We need 2000 of these a year. The screw turns at up to 960 rpm in a prosthetic finger's actuator and draws a bronze nut down to close the finger.

Heights are from the thrust bearing's lower face, upward:
- thrust bearing 3 × 8 × 3.5 at 0 to 3.5;
- ball bearing 3 × 6 × 2.5 at 3.85 to 6.35, which must take no thrust;
- fixed web at 6.6 to 7.6 with a 4.4 mm hole; the bore above it is 6.8 mm.

The nut has 6 mm of 3 × 0.75 thread. Its lower end travels from 9.85 to 22.7. With the nut down, a link's eye comes down to 27.5 on the axis.

A spur gear 2.5 mm thick sits directly under the thrust bearing and drives the screw with 89 N mm. The pull is 250 N working and 410 N static; a light push also occurs at the open stop. The screw goes in from above, the bearings from below. It runs greased and indoors.

Everything is round about one axis, so the screw is turned from 303, which cuts cleanly at this size. 

The thread's length comes from the nut's travel. Its tip at 27.1 stays under the link's eye and leaves about 4 mm of thread engaged at the open stop. Its relief begins just below the nut's lowest place.

The relief, 2 mm across, is the weakest section above the bearings: 410 / 3.14 = 131 MPa static. At motor stall, 80 MPa of pull and 57 MPa of torsion combine to about 127 MPa.

A 3.8 mm hub passes the web and gives the ball bearing its shoulder. Above it, a 5.5 mm collar stands 0.15 mm off the web and takes the push.

The lower end steps down to 2.5 mm with a flat by which the gear drives the screw. An M2.5 nut clamps the gear against the step, and the pull passes through nut and gear into the thrust bearing.

The model, in CadQuery:

```python
"""Lead screw. z points up; the thrust bearing's lower face, from which the brief counts heights, lies at z = -43.7."""

import cadquery as cq

EDGE = 0.3
SHAFT_D = 3
HOUSING_Z = (-43.5, -13)
SCREW_BEARING = (3, 6, 2.5)
WEB_Z = (-37.1, -36.1)
BEARING_FLOAT = 0.25
SCREW_BEARING_Z = WEB_Z[0] - BEARING_FLOAT - SCREW_BEARING[2]
GEAR_TOP = HOUSING_Z[0] - 0.2
SCREW_TIP, COLLAR_D, COLLAR_T, COLLAR_PLAY, HUB_D, RELIEF_D, RELIEF_L = -16.6, 5.5, 0.8, 0.15, 3.8, 2, 1.2
END_D = 2.5
END_FLAT = 1
END_UNDERCUT = (2.2, 0.5)
SCREW_END = -48.6

COLLAR_Z0 = WEB_Z[1] + COLLAR_PLAY  # the collar, greased, meets the web only while the nut pushes
HUB_Z = SCREW_BEARING_Z + SCREW_BEARING[2]
SCREW_PROFILE = [(SHAFT_D / 2 - 0.35, SCREW_TIP), (SHAFT_D / 2, SCREW_TIP - 0.35), (SHAFT_D / 2, COLLAR_Z0 + COLLAR_T + RELIEF_L), (RELIEF_D / 2, COLLAR_Z0 + COLLAR_T + RELIEF_L),
                 (RELIEF_D / 2, COLLAR_Z0 + COLLAR_T), (COLLAR_D / 2, COLLAR_Z0 + COLLAR_T)]
JOURNAL_PROFILE = [(COLLAR_D / 2, COLLAR_Z0), (HUB_D / 2, COLLAR_Z0), (HUB_D / 2, HUB_Z), (SHAFT_D / 2, HUB_Z), (SHAFT_D / 2, GEAR_TOP),
                   (END_UNDERCUT[0] / 2, GEAR_TOP), (END_UNDERCUT[0] / 2, GEAR_TOP - END_UNDERCUT[1]), (END_D / 2, GEAR_TOP - END_UNDERCUT[1]),  # the gear bears on the whole step
                   (END_D / 2, SCREW_END + EDGE), (END_D / 2 - EDGE, SCREW_END)]

screw = (
    cq.Workplane("XZ")
    .polyline([(0, SCREW_TIP), *SCREW_PROFILE, *JOURNAL_PROFILE, (0, SCREW_END)])
    .close()
    .revolve(360, (0, 0, 0), (0, 1, 0))
)

# by this flat the gear drives the screw
flat = (
    cq.Workplane("XZ")
    .moveTo(END_FLAT, SCREW_END)
    .rect(SHAFT_D - END_FLAT, GEAR_TOP - SCREW_END, centered=False)
    .extrude(SHAFT_D, both=True)
)

result = screw.cut(flat)
```
